A robot carries its pneumatic units on the elbow, on two machined pads, 63 mm wide along the arm. Coordinates run forward and sideways from the elbow axis, in mm. The pads reach sideways from -52 to 88, with M8 threads at (20, -32), (20, 0), (-250, -32) and (-250, 0). M5 x 12 screws through 6 mm feet hold the valve terminal at (-233, 108) and (13, 108), the input module at (-320, 90) and (-272, 90), the bus coupler at (-68, 20) and (-22, 20), the regulator at (62, 135) and (122, 135) and, from below, an ejector at (-123, 190) and (83, 190). A hose clamp sits at (-182, -12), its two M5 screws 50 apart and turned 15° from the arm. The units weigh 4.0 kg and see 5 g, even upside down. 300 a year.

All the units can share one plane, so the deck is a flat plate without bends. It is laser cut from 5052-H32 and tapped, which needs no tooling at this volume.

The thickness of 6.35 mm follows from the screws. Each M5 x 12 leaves 6 mm below its unit's foot, so the thread is used over nearly the whole plate and no nuts are needed underneath.

The plate is about 474 x 258 mm, with slanted corners where nothing is mounted. Most of the load overhangs the M8 screws. At 5 g, 4.0 kg pull with 196 N, about 110 mm from the nearer row, which makes 22 Nm; the deck's own weight adds about 7 Nm. If only the two strips over the pads resist, less their holes, 108 mm of width bears it at about 40 N/mm². That is low for this alloy. The rim is broken on both sides, because hoses lie across it.

The part in FreeCAD (millimetres):

```python
"""Valve deck."""

import FreeCAD as App
import Part
from FreeCAD import Vector

CLEAR = {3: 3.4, 4: 4.5, 5: 5.5, 6: 6.6, 8: 9, 10: 11, 12: 13.5, 16: 17.5, 20: 22}


def grid(xs, ys):
    return [(x, y) for x in xs for y in ys]


CLAMP_BOLTS = [(-25, 0), (25, 0)]

DECK_BOLTS = grid((20, -250), (-32, 0))
DECK_THICK = 6.35
DECK_UNITS = {"Regulator": ((92, 135), (44, 56, 70)), "Valve terminal": ((-110, 108), (230, 110, 62)),
              "Bus module": ((-45, 20), (30, 50, 172)), "Input module": ((-296, 90), (32, 120, 150))}
EJECTOR = (-20, 190), (190, 26, 44)


def unit_bolts(middle, size):
    return [(middle[0] + way * (size[0] / 2 + 8), middle[1]) for way in (-1, 1)]


def through_holes(d, spots):
    return [Part.makeCylinder(d / 2, DECK_THICK + 2, Vector(x, y, -1)) for x, y in spots]


# Centres of the corner arcs, anticlockwise
corner_radius = 8
corners = [(-326, -44), (40, -44), (132, 100), (132, 198), (-140, 198), (-326, 150)]
outline = Part.Face(Part.makePolygon([Vector(x, y, 0) for x, y in corners + corners[:1]]))
deck = outline.makeOffset2D(corner_radius).extrude(Vector(0, 0, DECK_THICK))

DECK_CLAMP = App.Placement(Vector(-182, -12, DECK_THICK), App.Rotation(Vector(0, 0, 1), 15))
clamp_points = [DECK_CLAMP.multVec(Vector(x, y, 0)) for x, y in CLAMP_BOLTS]

# M5 threads run right through the sheet and are drawn at their nominal diameter
tapped = [spot for place in (*DECK_UNITS.values(), EJECTOR) for spot in unit_bolts(*place)]
tapped += [(p.x, p.y) for p in clamp_points]

holes = through_holes(CLEAR[8], DECK_BOLTS) + through_holes(5, tapped)

result = deck.cut(holes)
Part.show(result)
```
